- Job: the foot of one of the two box girders of a laser cutter's frame. It takes the girder's weight to the levelling bolts.
- Positions: x from the machine's centre line, y from its front wall.
- Two upright plates, 25 thick, stand on it at x 1250 to 1275 and 1505 to 1530, from y 130 to 6500.
- Floor plates between the girders end against it at x = 1180.
- Five M20 levelling bolts screw into it at x = 1560 and y = 700, 2000, 3315, 4630 and 5930. They are turned from above.
- Load: 13 kN on each bolt, and up to 20 kN where the floor is uneven.
- A left and a right girder are needed; 80 plates a year.

The bolts have to be reached from above, so the plate must stick out past the outer upright at x = 1530. I make it 420 wide, from 1180 to 1600, which leaves 40 mm outside the bolts' axes.

That ledge is what sets the thickness. A bolt's 20 kN acts 30 mm from the upright's face and gives 0.6 kN m. Spread over about 150 mm of plate 25 thick, that is some 38 MPa. The same 25 mm holds an M20 thread without a welded nut.

The five holes lie symmetrically about the middle of the 6370 length. Turned end for end, one plate therefore serves both girders. It is laser-cut from S235, which welds readily. The threads are drilled and tapped after welding, so that the heat can't spoil them or shift their row.

CAD program (build123d, mm):

```python
"""Sole plate, drawn about its own middle, with its underside at z = 0. It lies as in the left girder: -x points away from the machine's centre line, +y to the rear."""

from build123d import *

CUT = Mode.SUBTRACT
GIRDER_Y = (130, 6920)
SOLE_W, SOLE_INNER, SOLE_END, SOLE_Z = 420, 1180, 6500, (80, 105)
LEVEL_X, LEVEL_Y = 1560, (700, 2000, 3315, 4630, 5930)  # outside the girders, open from above
PLATE_T = 25


def about(size, middle=0):
    return middle - size / 2, middle + size / 2


def slab(plane, a, b, c, r=0, mode=Mode.ADD):
    """A rectangle on the plane, from a[0] to a[1] and b[0] to b[1], extruded from c[0] to c[1]."""
    with BuildSketch(plane.offset(c[0])) as sketch:
        with Locations((sum(a) / 2, sum(b) / 2)):
            RectangleRounded(abs(a[1] - a[0]), abs(b[1] - b[0]), r) if r else Rectangle(abs(a[1] - a[0]), abs(b[1] - b[0]))
    extrude(sketch.sketch, amount=c[1] - c[0], dir=plane.z_dir, mode=mode)


def block(x, y, z, r=0, mode=Mode.ADD):
    slab(Plane.XY, x, y, z, r, mode)


def rounds(plane, spots, d, c, mode=Mode.ADD):
    """Circles on the plane, extruded from c[0] to c[1]."""
    with BuildSketch(plane.offset(c[0])) as sketch:
        with Locations(*spots):
            Circle(d / 2)
    extrude(sketch.sketch, amount=c[1] - c[0], dir=plane.z_dir, mode=mode)


SOLE_MID = (GIRDER_Y[0] + SOLE_END) / 2

with BuildPart() as part:
    block(about(SOLE_W), about(SOLE_END - GIRDER_Y[0]), (0, SOLE_Z[1] - SOLE_Z[0]))
    rounds(Plane.XY, [(SOLE_INNER + SOLE_W / 2 - LEVEL_X, y - SOLE_MID) for y in LEVEL_Y], 20, (0, PLATE_T), CUT)

result = part.part
```
